Design the closing ball of a quarter-turn air valve. Take its centre as the datum.

Two PTFE seats, one each side along the flow, are shaped to a 50 mm sphere and have 33 mm bores. The ducts beyond them are 32 mm and the ball shouldn't narrow them. The chamber around it is 51 mm across.

A stem turns it from the side, square to the flow. The stem ends in a flat tang 6.8 mm thick and 16 mm long, whose tip is 20.9 mm from the centre. When the valve is shut, the tang lies along the flow. The ball is dropped over it in that direction, and must be free to shift that way and settle on a seat.

Allow 8 N m of torque, 1.0 MPa and damp air. Quantity: 4,000 a year.

With a 32 mm bore through a 50 mm sphere, the ball passes the full duct. When shut, it leaves nearly 3 mm of unbroken sphere on each seat between the seat's bore and the port's edge.

The drive slot runs square to the bore, so it lies along the flow when shut and lets the ball float. It is 7 mm wide for the 6.8 mm tang, and its floor is 20.5 mm from the centre, 0.4 mm clear of the tip. That leaves 4.5 mm of metal above the bore. The flanks are parallel for 17 mm, just past the tang, then open by 15 degrees to guide the ball on.

Port edges on a sphere are sharp, about 50 degrees, and would shave PTFE, so they are rounded by 0.5 mm. The ball is free-cutting brass C360. The whole sphere is turned in one chucking to keep it round, then bored, slotted, polished and chromed for wear.

CAD program (CadQuery, mm):

```python
"""Ball. Bored along z; the drive slot runs across the bore, so that the shut ball floats onto its seat."""

from math import hypot, radians, sqrt, tan
import cadquery as cq

BALL_D = 50
BORE = 32
PORT_EDGE = 0.5
SLOT_W = 7
SLOT_Z = 20.5
SLOT_L, SLOT_FLARE = 17, 15  # beyond the tang the slot's flanks open by this angle, and lead the ball onto it

# the port edges are rounded, so that they don't shave the seats
edge_x = BORE / 2 + PORT_EDGE
edge_z = sqrt((BALL_D / 2 - PORT_EDGE) ** 2 - edge_x**2)
k = BALL_D / 2 / hypot(edge_x, edge_z)

ball = (
    cq.Workplane("XZ")
    .moveTo(BORE / 2, -edge_z)
    .lineTo(BORE / 2, edge_z)
    .tangentArcPoint((k * edge_x, k * edge_z), relative=False)
    .threePointArc((BALL_D / 2, 0), (k * edge_x, -k * edge_z))
    .tangentArcPoint((BORE / 2, -edge_z), relative=False)
    .close()
    .revolve(360, (0, 0), (0, 1))
)

mouth = SLOT_W / 2 + BALL_D / 2 * tan(radians(SLOT_FLARE))
end = SLOT_L / 2 + BALL_D / 2
slot = (
    cq.Workplane("XZ")
    .workplane(offset=SLOT_Z)
    .polyline([
        (SLOT_L / 2, -SLOT_W / 2), (end, -mouth), (end, mouth), (SLOT_L / 2, SLOT_W / 2),
        (-SLOT_L / 2, SLOT_W / 2), (-end, mouth), (-end, -mouth), (-SLOT_L / 2, -SLOT_W / 2),
    ])
    .close()
    .extrude(BALL_D / 2)
)

result = ball.cut(slot)
```
